A toothed belt runs in a robot's elbow, and loose motor leads cross right over it. Keep them apart.

Heights are from the mounting wall, angles about the driven pulley's axis:
- Driven pulley and belt: radius 29.8 mm, spinning from 11.5 to 39.5 mm high. Below 11.5 mm a fixed housing fills the middle.
- Motor pulley: 112 mm away at 189°, radius 21 mm, top at 40.5 mm; its 14 mm shaft ends at 43 mm. It shifts ±2 mm for tensioning. The 9 mm belt is centred 34 mm high. Under it lies the motor's mounting plate, whose screw heads reach 25.2 mm.
- M4 threads in the wall on 50.5 mm radius, at 45°, 105° and 315°.
- The case round the driven pulley has a radius of 56.5 mm; its lid is 58 mm up.
- The leads, a bundle 10 x 11 mm, arrive from 0°, must be tied down 24 mm from the axis, then dive into a 23 mm tube on it.
- The motor's own two leads, 7 and 5 mm thick, also come from 0°. They run round the driven pulley by way of 90°, inside the circle of the threads and with their middles 15 to 24 mm high, before they turn off to the motor.

Flame-retardant, smooth to the leads. 400 a year.

Hood, legs and a place for the tie in one smooth piece: that is a moulding. At 400 a year the mould must stay simple, so everything draws along the pulley's axis, with 0.6° on the walls and no side cores. PC-ABS V0 gives the flame rating.

The hood's walls are 2.2 mm thick at the top. Inside they clear the belt by 2.5 mm, and the motor pulley by 0.8 mm at the end of its shift. The plate lies from 41.5 to 44 mm, 1 mm above the motor pulley. A 24 mm hole clears the shaft's end, and a 38 mm hole lets the leads into their tube. The leads bend over the upper edge of the 38 mm hole, and would chafe on a sharp one, so it has a 1 mm round, like the plate's rim.

Round most of the driven pulley the wall goes down to 12.5 mm, because leads lie against it there. Toward the motor it stops at 26 mm, below the belt's edge at 29.5 and 0.8 mm above the screw heads.

Three hollow posts stand on the threads, each tied to the hood by a 1.6 mm rib. Two slots take the cable tie, which lies in a 1 mm groove under the plate, clear of the pulley.

The model, in build123d:

```python
"""Belt guard. A hood over the J4 belt and its pulleys; the leads lie round its collar, inside its posts, and cross its top.

The driven pulley's axis is z, and the mounting wall lies at z = -94: a height above the wall is z + 94."""

import math
from collections import namedtuple
from build123d import *

DRAFT = 1.5  # degrees
CLEAR = {3: 3.4, 4: 4.5, 5: 5.5, 6: 6.6, 8: 9, 10: 11, 16: 18}  # clearance holes
Servo = namedtuple("Servo", "watts torque frame corner flange pilot pilot_h pcd m shaft shaft_l key end_m body length power_z signal_z grams")
WRIST_MOTOR = Servo(200, 0.64, 60, 80, 8, 50, 3, 70, 5, 14, 29, 5, 0, 75, 95, 85, 85, 1200)
BELT_PITCH = 5
J4_TEETH = (36, 24, 75)
SLOT = 4
J4_BUNDLE_SIZE = (10, 11.2)
J4_WALL_X = -94
J4_MOTOR_Z = -18
GUARD_R, GUARD_WALL, GUARD_X, GUARD_HOLE = (34.5, 26), 2.2, (-81.5, -68, -52.5, -50), 38  # over the J4 belt: foot of its collar, of its skirt, and its top
GUARD_POSTS, GUARD_POST_R, GUARD_POST_D, GUARD_RIB = (45, 105, 315), 50.5, 9, (1.6, 7)
GUARD_COLLAR_END, MOULD_DRAFT = -12, 0.6
TIE_Y, TIE_W, TIE_T = 24, 3.6, 1  # holds the forearm's leads to the guard


def sin(degrees):
    return math.sin(math.radians(degrees))


def cos(degrees):
    return math.cos(math.radians(degrees))


def tangents(circles, inset=0):
    """For an outline that runs anticlockwise round circles: each arc's start, middle and end, and its signed radius."""
    normals = []
    for (x, y, r), (u, v, s) in zip(circles, circles[1:] + circles[:1]):
        normals.append(math.atan2(v - y, u - x) + math.asin((r - s) / math.hypot(u - x, v - y)) - math.pi / 2)
    arcs = []
    for k, (x, y, r) in enumerate(circles):
        turn = (normals[k] - normals[k - 1]) % math.tau - math.tau * (r < 0)
        arcs.append([(x + (r - inset) * math.cos(a), y + (r - inset) * math.sin(a)) for a in (normals[k - 1], normals[k - 1] + turn / 2, normals[k])] + [r - inset])
    return arcs


def outline(circles, plane=Plane.XY, inset=0):
    """That outline as a wire of arcs and lines."""
    arcs, edges = tangents(circles, inset), []
    for arc, after in zip(arcs, arcs[1:] + arcs[:1]):
        points = [plane.from_local_coords(p) for p in (*arc[:3], after[0])]
        edges += [Edge.make_three_point_arc(*points[:3]), Edge.make_line(*points[2:])]
    return Wire(edges)


def slab(circles, low, high, plane=Plane.XY, inset=0, draft=DRAFT, edge=0, bevel=0):
    """An outline drawn from low to high along the plane's normal, with draft, and a round or bevelled far edge."""
    far = outline(circles, plane.offset(high), inset + abs(high - low) * math.tan(math.radians(draft)))
    near = outline(circles, plane.offset(low), inset)
    solid = Solid.make_loft([near, far], ruled=True) if draft else Solid.extrude(Face(near), plane.z_dir * (high - low))
    rim = [e for e in solid.edges() if abs(plane.to_local_coords(e.center()).Z - high) < 1e-3]
    return solid.fillet(edge, rim) if edge else solid.chamfer(bevel, None, rim) if bevel else solid


def turned(points, plane=Plane.XY):
    """A solid of revolution about the plane's normal, from (radius, height) points."""
    profile = Face(Wire.make_polygon([plane.from_local_coords((r, 0, h)) for r, h in points]))
    return Solid.revolve(profile, 360, Axis(plane.origin, plane.z_dir))


def polar(angle, along, aside=0, x=0, z=0):
    """The point so far along a direction from (x, z), and so far to its left."""
    return x + along * cos(angle) - aside * sin(angle), z + along * sin(angle) + aside * cos(angle)


def block(x0, x1, y0, y1, z0, z1):
    return Solid.make_box(x1 - x0, y1 - y0, z1 - z0, Plane((x0, y0, z0)))


def rod(d, low, high, plane=Plane.XY):
    return Solid.make_cylinder(d / 2, high - low, plane.offset(low))


def pitch_r(teeth):
    return teeth * BELT_PITCH / math.tau


def belt_centres(n1, n2, teeth):
    """The distance of two pulleys under a belt of so many teeth."""
    r1, r2, c = pitch_r(n1), pitch_r(n2), teeth * BELT_PITCH / 2
    for _ in range(20):
        a = math.asin((r1 - r2) / c)
        c = (teeth * BELT_PITCH - r1 * (math.pi + 2 * a) - r2 * (math.pi - 2 * a)) / 2 / math.cos(a)
    return c


J4_MOTOR_Y = -math.sqrt(belt_centres(*J4_TEETH) ** 2 - J4_MOTOR_Z ** 2)
GUARD_HOLES = [polar(angle, GUARD_POST_R) for angle in GUARD_POSTS]
GUARD = [(0, 0, GUARD_R[0]), (J4_MOTOR_Y, J4_MOTOR_Z, GUARD_R[1])]
TIE_Z = (-J4_BUNDLE_SIZE[1] / 2, J4_BUNDLE_SIZE[1] / 2)
POST_TAPER = (GUARD_X[3] - J4_WALL_X) * math.tan(math.radians(MOULD_DRAFT))


def guard_screw_holes():
    hole = turned([(0, J4_WALL_X), (CLEAR[4] / 2 + POST_TAPER, J4_WALL_X), (CLEAR[4] / 2, GUARD_X[3]), (0, GUARD_X[3])])
    return [Pos(*point) * hole for point in GUARD_HOLES]


def pins(points, d, low, high):
    return [rod(d, low, high, Plane((x, y, 0))) for x, y in points]


collar, skirt, under, top = GUARD_X
rib, rib_h = GUARD_RIB
post = turned([(0, J4_WALL_X), (GUARD_POST_D / 2, J4_WALL_X), (GUARD_POST_D / 2 + POST_TAPER, under), (0, under)])
with BuildPart() as guard:
    add(slab(GUARD, under, collar, draft=MOULD_DRAFT))
    with BuildSketch(Plane.XZ):
        Polygon((GUARD_COLLAR_END, skirt), (2 * J4_MOTOR_Y, skirt), (2 * J4_MOTOR_Y, collar), (GUARD_COLLAR_END + 2, collar), align=None)
    extrude(amount=2 * GUARD_R[0], both=True, mode=Mode.SUBTRACT)
    for angle, hole in zip(GUARD_POSTS, GUARD_HOLES):
        add(Pos(*hole) * post)
        add(slab([(*polar(angle, GUARD_R[0] - 6), rib / 2), (*polar(angle, GUARD_POST_R - 2), rib / 2)], under, under - rib_h, draft=MOULD_DRAFT))
    add(slab(GUARD, under, collar, inset=GUARD_WALL, draft=-MOULD_DRAFT), mode=Mode.SUBTRACT)
    add(slab(GUARD, under, top, inset=-0.5, draft=DRAFT, edge=1))
    for angle, hole in zip(GUARD_POSTS, GUARD_HOLES):
        add(slab([(*polar(angle, GUARD_R[0] - 6), GUARD_POST_D / 2 + 1), (*hole, GUARD_POST_D / 2 + 1)], under, top, draft=DRAFT))
    add(guard_screw_holes(), mode=Mode.SUBTRACT)
    add([rod(GUARD_HOLE, under, top), *pins([GUARD[1][:2]], WRIST_MOTOR.shaft + 2 * SLOT + 2, under, top)], mode=Mode.SUBTRACT)
    mouth = [e for e in guard.edges().filter_by(GeomType.CIRCLE) if abs(e.radius - GUARD_HOLE / 2) < 1e-3 and abs(e.center().Z - top) < 1e-3]
    fillet(mouth, 1)  # the leads bend over it
    left, right = TIE_Y - TIE_W / 2 - 0.5, TIE_Y + TIE_W / 2 + 0.5
    add([block(left, right, *sorted((z, z + out)), under, top) for z, out in zip(TIE_Z, (-2, 2))], mode=Mode.SUBTRACT)
    add(block(left, right, *TIE_Z, under, under + TIE_T), mode=Mode.SUBTRACT)  # the tie lies flush

result = guard.part
```
